Top sheet of a rover's equipment box, two a year. The box is 766 × 836 mm inside; the datum is its centre, x left, y aft. Stiffening angles run under all four edges.

- M3 screws into them: x ±100, ±290 at y ±406; x ±371 at y 0, ±160, ±310.
- Panel posts, M5, 50 N each: ±371, ±340. Their gussets, M3: (±371, ±388) and (±315, ±406).
- A 50 mm mast passes at (0, -290). Its foot, six M6 on a 100 mm circle, leans on the sheet with under 100 N sideways.
- Five M12 cable glands: (115, -215), (95, -195), (62, -235), (30, -205), (0, -202).
- The electronics are serviced from above with posts and mast in place. The hatch for this is 612 × 512 mm, centred at (0, 80), on foam. Its 22 M4 screws sit evenly on a 596 × 496 mm rectangle.

Sun, sand, dry.

Angles already stiffen the edges and take the posts' load, so the lid can stay flat: 1.5 mm 5052 sheet, laser cut, with no folds. White powder coat keeps the sun's heat down. It measures 765.4 × 835.4 mm, which leaves 0.3 mm to each wall for the coat and for lifting it out.

Service decides the big opening. At 580 × 480 mm it leaves 16 mm under the hatch's rim for the foam, with the screws in the middle of that strip. Thin sheet can't hold M4 threads, so the 22 holes are 5.4 mm for press-in nuts. The opening's corners have a 20 mm radius so that no crack starts there.

The mast gets a 54 mm hole, 2 mm clear all round; its side load enters through the foot's six screws and not the sheet's edge. The opening ends 130 mm from the mast's axis, so neither it nor a gland hole breaks the sheet under the foot.

The model, in CadQuery:

```python
"""Lid, with its underside on z = 0. The origin lies 10 mm aft of the box's centre: add 10 to a y here to get the brief's."""

import math
import cadquery as cq

BOX_X = 385
BOX_FRONT = -430
BOX_REAR = 410
SHEET = 2
DECK_T = 1.5
INNER_X, INNER_FRONT, INNER_REAR = BOX_X - SHEET, BOX_FRONT + SHEET, BOX_REAR - SHEET
INSET = 12
END_LID_SCREWS = (-290, -100, 100, 290)
SIDE_LID_SCREWS = (-310, -160, 0, 160, 310)
BOX_MID = (BOX_FRONT + BOX_REAR) / 2
HATCH_Y, HATCH, HATCH_LAP = 70, (580, 480), 16  # opening in the lid over boards, fuses and computer
HATCH_SPANS = (6, 5)
MAST_Y = -300
MAST_D = 50
MAST_FOOT_PCD = 100
LID_GLANDS = [(115, -225), (95, -205), (62, -245), (30, -215), (0, -212)]
POST_X = 371
POST_Y = 340
GUSSET_SCREWS = [(INSET, 30), (68, INSET)]
CLEAR = {3: 3.4, 4: 4.5, 5: 5.5, 6: 6.6}


def polar(r, degrees):
    return r * math.cos(math.radians(degrees)), r * math.sin(math.radians(degrees))


def ring_of(pcd, count, start=0):
    return [polar(pcd / 2, start + k * 360 / count) for k in range(count)]


def corners_of(dx, dy, x=0, y=0):
    return [(x + a * dx / 2, y + b * dy / 2) for a in (-1, 1) for b in (-1, 1)]


HATCH_SCREWS = [((a / HATCH_SPANS[0] - 0.5) * (HATCH[0] + HATCH_LAP), HATCH_Y + (b / HATCH_SPANS[1] - 0.5) * (HATCH[1] + HATCH_LAP))
                for a in range(HATCH_SPANS[0] + 1) for b in range(HATCH_SPANS[1] + 1) if a in (0, HATCH_SPANS[0]) or b in (0, HATCH_SPANS[1])]
LID_SCREWS = ([(x, y) for x in END_LID_SCREWS for y in (INNER_FRONT + INSET, INNER_REAR - INSET)] + [(s * (INNER_X - INSET), BOX_MID + y) for s in (-1, 1) for y in SIDE_LID_SCREWS])
POSTS = corners_of(2 * POST_X, 2 * POST_Y, 0, BOX_MID)
GUSSET_BOLTS = [p for u, v in GUSSET_SCREWS for p in corners_of(2 * (INNER_X - u), 2 * (INNER_REAR - BOX_MID - v), 0, BOX_MID)]
MAST_FOOT_BOLTS = [(x, MAST_Y + y) for x, y in ring_of(MAST_FOOT_PCD, 6)]

hatch = cq.Workplane("XY", origin=(0, HATCH_Y, 0)).rect(*HATCH).extrude(DECK_T).edges("|Z").fillet(20)

lid = (
    cq.Workplane("XY")
    .pushPoints([(0, BOX_MID)]).rect(2 * INNER_X - 0.6, INNER_REAR - INNER_FRONT - 0.6)
    .pushPoints(LID_SCREWS + GUSSET_BOLTS).circle(CLEAR[3] / 2)
    .pushPoints(POSTS).circle(CLEAR[5] / 2)
    .pushPoints(MAST_FOOT_BOLTS).circle(CLEAR[6] / 2)
    .pushPoints([(0, MAST_Y)]).circle((MAST_D + 4) / 2)
    .pushPoints(LID_GLANDS).circle(12.3 / 2)
    .pushPoints(HATCH_SCREWS).circle(5.4 / 2)  # self-clinching nuts M4
    .extrude(DECK_T)
    .cut(hatch)
)

result = lid
```
